Inner half of a toy's track wheel, used driven and idling, four per vehicle: 200,000 a year. Datum: joint with the outer half, outward positive.

Idling, it turns on a fixed stub, 14.6 across to -3.4, then 8 to 3.7, where a screw's 10 mm flange keeps the wheel on. Driven, the hub must clear a 14.2 nose ending at -3.5. A shaft shoulder meets it at -3.2, and an 8 mm nut with four 2.4 wide keys clamps it from outside, the keys' inner faces at 1.7. Nothing else of the hub may pass 3.6.

The belt's inner face runs at 27 radius, centred at 1.25. Its lugs are 2.6 high and 16.4 wide, eight to a turn, 4.3 thick at the root. The housing's face is at -13.75.

Loads: 0.22 N m driven, 0.52 N m forced by hand, 250 N radially in a fall. The outer half, which must not slip round, is screwed on from outside. Its cover snaps in with two hooks, 3.4 wide, which reach through the joint to -2. Square to the axle they lie at (10.9, 3.6) and (-10.9, -3.6), with the screws at (0, 13) and (0, -13).

One hub has to suit a fixed stub and a driven shaft, so it has two bores: 14.8 mm inward, 8.2 mm outward, with the step at -3.2. On the stub both bear, and together they span the belt's centre. On the shaft the step seats on the shoulder, and four slots in the hub's end take the nut's keys, which clamp their floors at 1.7.

The wheel is moulded in ABS, drawn along its axle. The drum's radius is 24.1 to 24.25, which clears the lugs' tips. A flange of 27 radius guides the lugs with 0.7 to spare.

Four ribs, 2 wide and 2.3 high, drive every second lug. They run on past the joint, so they also key the outer half. Their rounded tips let the lugs slide in.

Four spokes stiffen the web between hub and drum. Two bosses, 13 mm from the axis, take the outer half's screws and locate it by entering it 0.8 mm.

CAD program (CadQuery, mm):

```python
"""Wheel inside."""

import math
import cadquery as cq

WALL, INSIDE_R = 1.6, 0.6
CORNER_R = WALL / 2
ROOT_R = WALL / 4
FINE_DRAFT = 0.5
PLAY = 0.2
PILOT = 2.1
BOSS = 5.4
NEST = 0.8  # how far a boss enters the piece that it locates
WHEEL_R, DRUM_R, FLANGE_W = 27, 24.1, 3.6
WHEEL_BACK = -11.25
WHEEL_FACE = 13.75
RIBS, RIB_W, RIB_H, RIB_SUNK = 4, 2, 2.3, 0.35
ROOT_D, JOURNAL, HUB_D = 14.6, 8, 11.6  # the hub bears on two diameters, the smaller across the track's middle
HUB_Z = (WHEEL_BACK, -3.2, 3.5)  # inner end, step, outer end
JOURNAL_TAPER = 0.01  # of the radius along the axle, on stub and hub alike
KEYS, KEY_W, KEY_Z = 4, 2.4, 1.7  # the nut's keys lie in slots in the hub's end
WHEEL_SCREWS = [(0, 13), (0, -13)]
GATE_SPOTS, GATE_RELIEF_D, GATE_RELIEF = [(-5, 7.5), (5, -7.5)], 3.6, 0.6  # the outer half's gate stands in one of two dimples of the inner half
HOOKS = [(10.9, 1), (-10.9, -1)]
HOOK_W = 3.4


def outline(workplane, corners):
    """A closed wire through corners (u, v) or (u, v, radius); the first corner is sharp."""
    spots = [cq.Vector(c[0], c[1]) for c in corners]
    drawn = workplane.moveTo(spots[0].x, spots[0].y)
    for k, corner in enumerate(corners[1:], 1):
        at = spots[k]
        if len(corner) < 3:
            drawn = drawn.lineTo(at.x, at.y)
            continue
        radius = corner[2]
        back, on = (spots[k - 1] - at).normalized(), (spots[(k + 1) % len(spots)] - at).normalized()
        half = back.getAngle(on) / 2
        reach = radius / math.tan(half)
        start, end = at + back * reach, at + on * reach
        middle = at + (back + on).normalized() * (radius / math.sin(half) - radius)
        drawn = drawn.lineTo(start.x, start.y).threePointArc((middle.x, middle.y), (end.x, end.y))
    return drawn.close()


def slope(degrees):
    return math.tan(math.radians(degrees))


def turned(corners):
    """A revolve about z of corners (radius, z)."""
    return outline(cq.Workplane("XZ"), corners).revolve(360, (0, 0, 0), (0, 1, 0))


def post(diameter, depth, draft):
    """A round boss or hole of this diameter at z = 0, narrowing by the draft downward."""
    cone = cq.Solid.makeCone(diameter / 2, diameter / 2 - depth * slope(draft), depth, cq.Vector(0, 0, 0), cq.Vector(0, 0, -1))
    return cq.Workplane(obj=cone)


back, step = WHEEL_BACK, WHEEL_BACK + FLANGE_W
hub_start, hub_step, hub_end = HUB_Z
root, bore = (ROOT_D + PLAY) / 2, (JOURNAL + PLAY) / 2
narrowest = bore - JOURNAL_TAPER * (KEY_Z - hub_step)

wheel = turned([
    (narrowest, KEY_Z), (narrowest, hub_end - 0.2), (narrowest + 0.2, hub_end), (HUB_D / 2 - 0.45, hub_end), (HUB_D / 2 - 0.05, hub_end - 0.4), (HUB_D / 2, 0),
    (DRUM_R, 0), (DRUM_R + 0.15, step, INSIDE_R), (WHEEL_R - 0.05, step, 0.6), (WHEEL_R, back), (WHEEL_R - WALL, back), (WHEEL_R - WALL - 0.05, step - WALL, CORNER_R),
    (DRUM_R - WALL + 0.15, step - WALL), (DRUM_R - WALL, -WALL, CORNER_R), (root + 1.5, -WALL, CORNER_R), (root + 1.4, hub_start), (root + 0.4, hub_start), (root, hub_start + 0.4),
    (root - JOURNAL_TAPER * (hub_step - hub_start), hub_step, ROOT_R), (bore + 0.5, hub_step), (bore, hub_step + 0.5),
])

# the hub's slots
key_bar = cq.Workplane("XY", origin=(0, 0, KEY_Z)).rect(HUB_D + 2, KEY_W + 0.1).extrude(hub_end - KEY_Z)
for k in range(KEYS // 2):
    wheel = wheel.cut(key_bar.rotate((0, 0, 0), (0, 0, 1), 45 + 360 / KEYS * k))

# drives the track's lugs, and keys the outer half
rib_start, rib_end = step - 0.5, WHEEL_FACE - FLANGE_W - 0.1
rib = outline(
    cq.Workplane("XY", origin=(0, 0, rib_start)),
    [(DRUM_R - RIB_SUNK, -RIB_W / 2), (DRUM_R + RIB_H, -RIB_W / 2, 0.9), (DRUM_R + RIB_H, RIB_W / 2, 0.9), (DRUM_R - RIB_SUNK, RIB_W / 2)],
).extrude(rib_end - rib_start, taper=FINE_DRAFT)
for k in range(RIBS):
    wheel = wheel.union(rib.rotate((0, 0, 0), (0, 0, 1), 360 / RIBS * k))

spoke_top = -WALL + 0.5
spoke = (
    cq.Workplane("XY", origin=(0, 0, spoke_top))
    .workplane(invert=True)
    .center((root + DRUM_R) / 2, 0)
    .rect(DRUM_R - root - 1.6, 1.1)
    .extrude(spoke_top + 6, taper=FINE_DRAFT)
)
for k in range(4):
    wheel = wheel.union(spoke.rotate((0, 0, 0), (0, 0, 1), 45 + 90 * k))

boss = post(BOSS, 7.6, FINE_DRAFT)
for x, y in WHEEL_SCREWS:
    wheel = wheel.union(boss.translate((x, y, 0)))
wheel = wheel.union(cq.Workplane("XY").pushPoints(WHEEL_SCREWS).circle((BOSS - 0.6) / 2).extrude(NEST))

# the roots of the spokes and bosses
wheel = (
    wheel.edges(cq.selectors.BoxSelector((-WHEEL_R, -WHEEL_R, -WALL - 0.01), (WHEEL_R, WHEEL_R, -WALL + 0.01), boundingbox=True))
    .filter(lambda e: e.geomType() == "LINE" or (e.geomType() == "CIRCLE" and e.radius() < BOSS))
    .fillet(ROOT_R)
)

# holes for self-tapping screws, with a lead-in
depth = NEST + 6.6
pilot = turned([(0, NEST), (PILOT / 2 + 0.35, NEST), (PILOT / 2, NEST - 0.5), (PILOT / 2 - depth * slope(FINE_DRAFT), NEST - depth), (0, NEST - depth)])
for x, y in WHEEL_SCREWS:
    wheel = wheel.cut(pilot.translate((x, y, 0)))

# room for the cover's hooks
wheel = wheel.cut(
    cq.Workplane("XY", origin=(0, 0, -WALL - 0.2))
    .pushPoints([(x, side * 3.9) for x, side in HOOKS])
    .rect(HOOK_W + 0.6, 3.2)
    .extrude(WALL + 0.4)
)

dimple = post(GATE_RELIEF_D, GATE_RELIEF, 20)
for x, y in GATE_SPOTS:
    wheel = wheel.cut(dimple.translate((x, y, 0)))

result = wheel
```
